Inside a flameproof switch box, this shaft passes the valve's quarter turn from the actuator to two switch cams and on to the indicator. Please measure up from the box's underside.

The actuator's pinion ends 10 mm below, with a slot 4 mm wide and 4 mm deep. The shaft runs in a bronze bush, 12 mm bore, from 0 to 20 mm, its edges chamfered 0.4 mm. Gas rules want at least 12.5 mm of unbroken close fit there, with the water seal outside it. The cams' two plastic carriers have bores of 11.87 mm with flats 10.4 mm apart. They are put on from above; the lower one's underside is at 22 mm and the upper one's top at 51.3 mm, and a spring pushes them apart. At the top, a 15 mm fork with a 4.5 mm slot, from 55 to 62.5 mm, comes down with the lid. Torque is under 1 Nm. Outdoors; 3,000 a year.

The torque is tiny, so rust, fit and ease of turning decide: 303 stainless, turned from bar, with the flats milled.

The shaft is 11.96 mm in the bush. An O-ring groove lies 2 to 4 mm up, which leaves 16 mm of plain fit above it, or 15.6 after the bush's chamfer. A 15 mm collar rests on the bush's top and carries the lower carrier at 22 mm. A circlip groove just below the bush keeps the shaft from lifting.

From the collar upward two flats, 10.4 mm apart, hold both carriers in line. Above them the shaft steps down to 9.96 mm, so the carriers pass it freely on their way down, and a second circlip at 51.3 mm holds them against the spring.

Both ends are flattened to 3.9 mm. The lower tongue is 4 mm long and stands 3.5 mm deep in the pinion's slot, with 0.5 mm clear under it. The upper blade, from 54 to 61.5 mm, stays 1 mm short of the fork's floor.

The model, in CadQuery:

```python
"""Box shaft. Z = 0 is the joint between box and lid, 41 mm above the box's underside; the shaft stands upright, as fitted."""

import cadquery as cq

FLANGE_D = 165
PAD_Z = 87.5
VALVE_Z = FLANGE_D / 2
HALF_H = 60
PINION_TOP = 80
DRIVE_SLOT = 4
ACTUATOR_Z = VALVE_Z + PAD_Z + HALF_H
DECK_Z = ACTUATOR_Z + HALF_H
FEET_Z = -41
SHAFT_R, SHAFT_TOP_R, SHAFT_FLATS, BLADE_Z, SHAFT_TOP = 6, 5, 10.4, 13, 20.5
HUB_Z = -21
CARRIER_Z = -19
CARRIER_T = 2
TRIP_T = 5
SWITCH_T = 10.3
SPACER_H = 10
TRIP_Z = CARRIER_Z + CARRIER_T
TRIP_RISE = SWITCH_T + SPACER_H
SHAFT_CLIP_Z = TRIP_Z + TRIP_RISE + TRIP_T + CARRIER_T
SHAFT_GROOVES = [(FEET_Z - 1.2, FEET_Z - 0.1, 5.75), (FEET_Z + 2, FEET_Z + 4, 4.8), (SHAFT_CLIP_Z, SHAFT_CLIP_Z + 1.1, 4.8)]
SHAFT_PLAY, SHAFT_COLLAR_R, SHAFT_STEP, TONGUE = 0.02, 7.5, SHAFT_CLIP_Z - 0.3, DRIVE_SLOT - 0.1
BRACKET_H = 30
BOX_Z = DECK_Z + BRACKET_H - FEET_Z
SHAFT_FOOT = ACTUATOR_Z + PINION_TOP + 0.5 - BOX_Z


def groove(start, end, floor, rim):
    return cq.Workplane("XY", origin=(0, 0, start)).circle(rim).circle(floor).extrude(end - start)


def shaft_flats(across, z0, z1):
    return cq.Workplane("XY", origin=(0, 0, z0)).rarray(1, across + 8, 1, 2).rect(20, 8).extrude(z1 - z0)


r, top, tip = SHAFT_R - SHAFT_PLAY, SHAFT_TOP_R - SHAFT_PLAY, SHAFT_FOOT - DRIVE_SLOT
shaft = (
    cq.Workplane("ZX")
    .polyline([(tip, 0), (tip, r - 0.5), (tip + 0.5, r), (HUB_Z, r), (HUB_Z, SHAFT_COLLAR_R), (CARRIER_Z, SHAFT_COLLAR_R), (CARRIER_Z, r), (SHAFT_STEP, r), (SHAFT_STEP, top),
               (SHAFT_TOP - 0.5, top), (SHAFT_TOP, top - 0.5), (SHAFT_TOP, 0)])
    .close()
    .revolve(360, (0, 0, 0), (1, 0, 0))
)
for each in SHAFT_GROOVES:
    shaft = shaft.cut(groove(*each, SHAFT_R))
shaft = (
    shaft.cut(shaft_flats(TONGUE, tip, SHAFT_FOOT))
    .cut(shaft_flats(SHAFT_FLATS, CARRIER_Z, SHAFT_CLIP_Z))
    .cut(shaft_flats(TONGUE, BLADE_Z, SHAFT_TOP))  # drives the indicator shaft
)

result = shaft
```
